This is the body-side half of a knuckle that lets a drone's arm drop 90 degrees for transport. Take the joint face and the arm's axis as datum: the inner arm is a 40 mm aluminium tube that ends 10 mm behind the face and has a level 7.2 mm cross hole through its axis, 47 mm behind the face. The moving half brings a 14 mm wide lug on an 8 mm pin, 33.5 mm below the axis; a 10 mm wide latch hooks a 5 mm cross pin 33 mm above the axis and 8 mm behind the face; and the hanging arm's stop lands 23.5 mm below the axis, 6 to 14 mm behind the face. Full thrust puts 104 N m on the joint, pressing it shut above the pin, which pulls with 2.1 kN. An 11 mm cable sleeve slides through, 10.3 mm below the axis. Make 1,800 a year, for outdoor use.

Socket, fork and latch ear must line up closely, so I mill them from one piece of 6061-T6, then anodise it.

The socket is 47 mm deep with a 40.3 mm bore, for a glue film of 0.15 mm. The sleeve's 44 mm outside gives 42 MPa at 104 N m. A cross hole of 7.2 mm takes a bolt in a steel tube, as a second hold if the glue fails.

Below, a 30 mm fork with a 14.2 mm slot holds the pin in double shear; each 7.9 mm leg sees about 17 MPa of bearing pressure. A flat pad at 23.5 mm receives the stop.

On top, a 26 mm ear is slotted 10.4 mm for the latch, with its pin a press fit. The 33 mm through bore is rounded by 2 mm at the face, where the cable sleeve bends as the arm drops. The bore's inner edge, 10 mm behind the face, is rounded by 1 mm, because the cable sleeve slides only 0.7 mm above the bore and could chafe on a sharp edge there.

The part in build123d (millimetres):

```python
"""Fixed hinge."""

import math
from build123d import *

LEAD_IN = 0.5
SLEEVE_D, SOCKET_D, SOCKET_FLOOR, HINGE_BORE, MOUTH_ROUND, FLOOR_ROUND = 44, 40.3, 10, 33, 2, 1
CRUSH_HOLE = 7.2
FIXED_L = 57
FIXED_BOLT = -47
FOLDING_BOLT = 53
SPOT_Y, SPOT_D, PAD_Z, BLEND_R = 21.4, 10, 23.5, 6.5
PIN_Z, PIN_D, LUG_R, LUG_FLAT, LUG_ROOT, FORK_W, LUG_W = -33.5, 8, 9.5, 9, 22, 30, 14
HEEL = (6, 14)  # the stop's face, from and to below the pin; the arm is lowered onto it by hand
EAR_W = 26
EAR_SLOT = 10.4
LATCH_Z = 33
DOWEL_D = 5
CATCH_X = -8
FIXED_EAR = 16
DOWEL_PRESS = 0.02  # m6 dowels in holes reamed so much under size
UP = (Align.CENTER, Align.CENTER, Align.MIN)
DOWN = (Align.CENTER, Align.CENTER, Align.MAX)


def sin(angle):
    return math.sin(math.radians(angle))


def cos(angle):
    return math.cos(math.radians(angle))


def across(x, z, y=0):
    """A place whose z axis lies across the arm, along +y."""
    return Pos(x, y, z) * Rot(-90, 0, 0)


def turned(outline):
    """A solid of revolution from (radius, height) corners."""
    with BuildPart() as part:
        with BuildSketch(Plane.XZ):
            with BuildLine():
                Polyline(*outline, close=True)
            make_face()
        revolve(axis=Axis.Z)
    return part.part


def corners(sketch, test):
    return [v for v in sketch.vertices() if test(v)]


def sleeve(length, ear, side):
    """One half of the fold, lying on the given side of x = 0: a round sleeve with a pad above and below."""
    with BuildPart() as half:
        with BuildSketch(Plane.YZ):
            Circle(SLEEVE_D / 2)
        extrude(amount=side * length)
        for width, up, reach in ((EAR_W, 1, ear), (FORK_W, -1, LUG_ROOT)):
            with BuildSketch(Plane.YZ) as pad:
                Circle(SLEEVE_D / 2)
                with Locations((0, up * 20)):
                    Rectangle(width, 40)
                fillet(corners(pad, lambda v: 1 < up * v.Y < 30), BLEND_R)
                Rectangle(2 * SLEEVE_D, 2 * PAD_Z, mode=Mode.INTERSECT)
            extrude(amount=side * reach)
        with Locations(Rot(0, side * 90, 0)):
            add(turned([(0, 0), (HINGE_BORE / 2, 0), (HINGE_BORE / 2, SOCKET_FLOOR), (SOCKET_D / 2, SOCKET_FLOOR),
                        (SOCKET_D / 2, length - LEAD_IN), (SOCKET_D / 2 + LEAD_IN, length), (0, length)]), mode=Mode.SUBTRACT)
        fillet(half.faces().filter_by(Plane.YZ).sort_by(Axis.X)[0 if side > 0 else -1].inner_wires()[0].edges(), MOUTH_ROUND)  # the harness slides over it
        fillet(half.faces().filter_by(Plane.YZ).sort_by(Axis.X)[1 if side > 0 else -2].inner_wires()[0].edges(), FLOOR_ROUND)  # and over the bore's edge at the socket's floor
        bolt = FOLDING_BOLT if side > 0 else FIXED_BOLT
        with Locations(across(bolt, 0)):
            Cylinder(CRUSH_HOLE / 2, 2 * SLEEVE_D, mode=Mode.SUBTRACT)
        with Locations(across(bolt, 0, SPOT_Y + 2), across(bolt, 0, -SPOT_Y - 2)):
            Cylinder(SPOT_D / 2, 4, mode=Mode.SUBTRACT)
    return half.part


def lug_outline(side):
    """The lug round the fold pin, with its web back to the pad on the given side."""
    with BuildSketch() as lug:
        with Locations((0, PIN_Z)):
            Circle(LUG_R)
        with Locations((0, PIN_Z + LUG_FLAT)):
            Rectangle(30, 5, align=(Align.CENTER, Align.MIN), mode=Mode.SUBTRACT)
        web = [(0, -PAD_Z), (0, PIN_Z), (side * LUG_R * sin(45), PIN_Z - LUG_R * cos(45)), (side * LUG_ROOT, -PAD_Z - 1.5), (side * LUG_ROOT, -PAD_Z)]
        Polygon(*web[::side], align=None)
        if side > 0:  # the heel that meets the fixed half's pad when the arm hangs
            heel = PIN_Z + PAD_Z
            Polygon((0, PIN_Z), (-LUG_R, PIN_Z), (heel, PIN_Z - HEEL[0]), (heel, PIN_Z - HEEL[1]), (heel + 3, PIN_Z - HEEL[1]), (LUG_R * sin(25), PIN_Z - LUG_R * cos(25)), align=None)
    return lug.sketch


with BuildPart() as half:
    add(sleeve(FIXED_L, FIXED_EAR, -1))
    with BuildSketch(Plane.XZ):
        add(lug_outline(-1))
    extrude(amount=FORK_W / 2, both=True)
    with BuildSketch(Plane.XZ) as ear:
        Polygon((-FIXED_EAR, PAD_Z), (0, PAD_Z), (0, LATCH_Z + 7), (-FIXED_EAR, LATCH_Z + 7), align=None)
        fillet(corners(ear, lambda v: v.Y > LATCH_Z), 4)
    extrude(amount=EAR_W / 2, both=True)
    with Locations((0, 0, PAD_Z)):
        Box(80, EAR_SLOT, 30, align=UP, mode=Mode.SUBTRACT)
    with Locations((0, 0, -PAD_Z)):
        Box(80, LUG_W + 0.2, 30, align=DOWN, mode=Mode.SUBTRACT)
    with Locations(across(0, PIN_Z)):
        Cylinder(PIN_D / 2, 50, mode=Mode.SUBTRACT)
    with Locations(across(CATCH_X, LATCH_Z)):
        Cylinder((DOWEL_D - DOWEL_PRESS) / 2, 50, mode=Mode.SUBTRACT)

result = half.part
```
